Each of the six legs of a toy arm's base ends in two upright beams, and this part ties them to the flat foot beneath; 600,000 are needed a year. With the foot's top face and the axis of its upright snap pin as datum, the two beams' inner faces stand 6.45 mm to either side, and their holes share a level line 6.35 mm above the foot, square to those faces, about which the leg must settle to its own slope during building. The pin and the beams' holes follow one standard: a 4.2 mm hole through 6.15 mm, with a recess 5.4 mm wide and 1 mm deep at both ends; a foot can push up with about 10 N, and children snap it all together by hand.

Three connections meet in a space 12.9 mm wide, so they have to overlap in height. The block is 12.5 × 9 mm and 6.15 mm high, with an upright hole for the foot's pin. A snap peg points out from each side, and its axis lies level with the block's top.

That would leave the upper half of each peg without backing. Two ears, 2.4 mm thick, therefore rise 3.6 mm above the block behind the pegs, and the 7.7 mm between them stays open over the pin's barb. The round pegs let the leg find its slope.

Acetal suits the springing legs of the pegs. The piece is injection moulded and parted through the pegs' axes, so their slots lie in the pull. A core pin from above forms the upper recess, and no slide is needed.

CAD program (build123d, mm):

```python
"""Foot bracket. The origin lies on the foot pin's axis, level with the pegs' axes, 6.35 mm above the foot's top face; X runs along the pegs, and Z points up."""

from functools import cache
from math import radians, tan
from build123d import *

P = 12.7
LAYER = 6.35
PLAY = 0.2  # a beam is this much thinner than its layer, so that neighbours turn freely
T = LAYER - PLAY
HOLE = 4.2
SEAT, SEAT_DEPTH = 5.4, 1.0  # counterbore for a pin's flange or barb
DRAFT = 1
SHANK = 4.1
BARB, BARB_WIDTH, BARB_RAMP, SLOT = 5.0, 2.4, 80, 2.3
TIP_SUNK = 0.15  # the tip stays under the beam's face when the flange is pushed home
NIB, NIB_WIDTH = 4.4, 0.8  # keeps a long pin in the first beam until the second is on
FLANGE = 5.1
BRACKET_L, BRACKET_EAR, BRACKET_EAR_R = 9.0, 2.4, 3.6


@cache
def pin_hole():
    with BuildPart() as tool:
        Cylinder(HOLE / 2, T)
        with Locations((0, 0, T / 2), (0, 0, -T / 2)):
            Cylinder(SEAT / 2, 2 * SEAT_DEPTH)
    return tool.part


@cache
def peg(layers=1, shank=SHANK):
    """A snap peg along +X from a layer's border: a flange, a solid shank, and in the last layer two legs with a ramped barb."""
    face = layers * LAYER - PLAY / 2
    tip, catch, ramp = face - TIP_SUNK, face - SEAT_DEPTH, (BARB - shank) / 2 / tan(radians(BARB_RAMP))
    with BuildPart() as body:
        with BuildSketch():
            Polygon((-PLAY, 0), (-PLAY, FLANGE / 2), (SEAT_DEPTH, FLANGE / 2), (SEAT_DEPTH, shank / 2), (catch, shank / 2), (catch + ramp, BARB / 2), (tip, shank / 2 - 0.05), (tip, 0), align=None)
        revolve(axis=Axis.X)
        with BuildSketch(Plane.YZ.offset((layers - 1) * LAYER + SEAT_DEPTH + 0.05)):
            Rectangle(SLOT, 2 * BARB)
            with GridLocations(0, BARB_WIDTH + BARB, 1, 2):
                Rectangle(2 * BARB, BARB)
        extrude(amount=LAYER, mode=Mode.SUBTRACT)
        for k in range(1, layers):
            nib = [(0, shank / 2 - 0.1), (0.05, NIB / 2), (0.2, NIB / 2), (SEAT_DEPTH, shank / 2 - 0.1)]
            with BuildSketch(Plane((catch - k * LAYER, 0, 0))):
                Polygon(*[(x, -y) for x, y in nib], *reversed(nib), align=None)
            extrude(amount=NIB_WIDTH / 2, both=True)
    return body.part


with BuildPart() as body:
    with BuildSketch(Plane((0, 0, 0), x_dir=(1, 0, 0), z_dir=(0, 0, -1))):
        RectangleRounded(P - PLAY, BRACKET_L, 0.8)
    extrude(amount=T, taper=DRAFT)
    with BuildSketch():
        with GridLocations(P - PLAY - BRACKET_EAR, 0, 2, 1):
            RectangleRounded(BRACKET_EAR, BRACKET_L, 0.8)
    extrude(amount=BRACKET_EAR_R, taper=DRAFT)
    with Locations((0, 0, -T / 2)):
        add(pin_hole(), mode=Mode.SUBTRACT)
    with PolarLocations(LAYER, 2):
        add(peg())

result = body.part
```
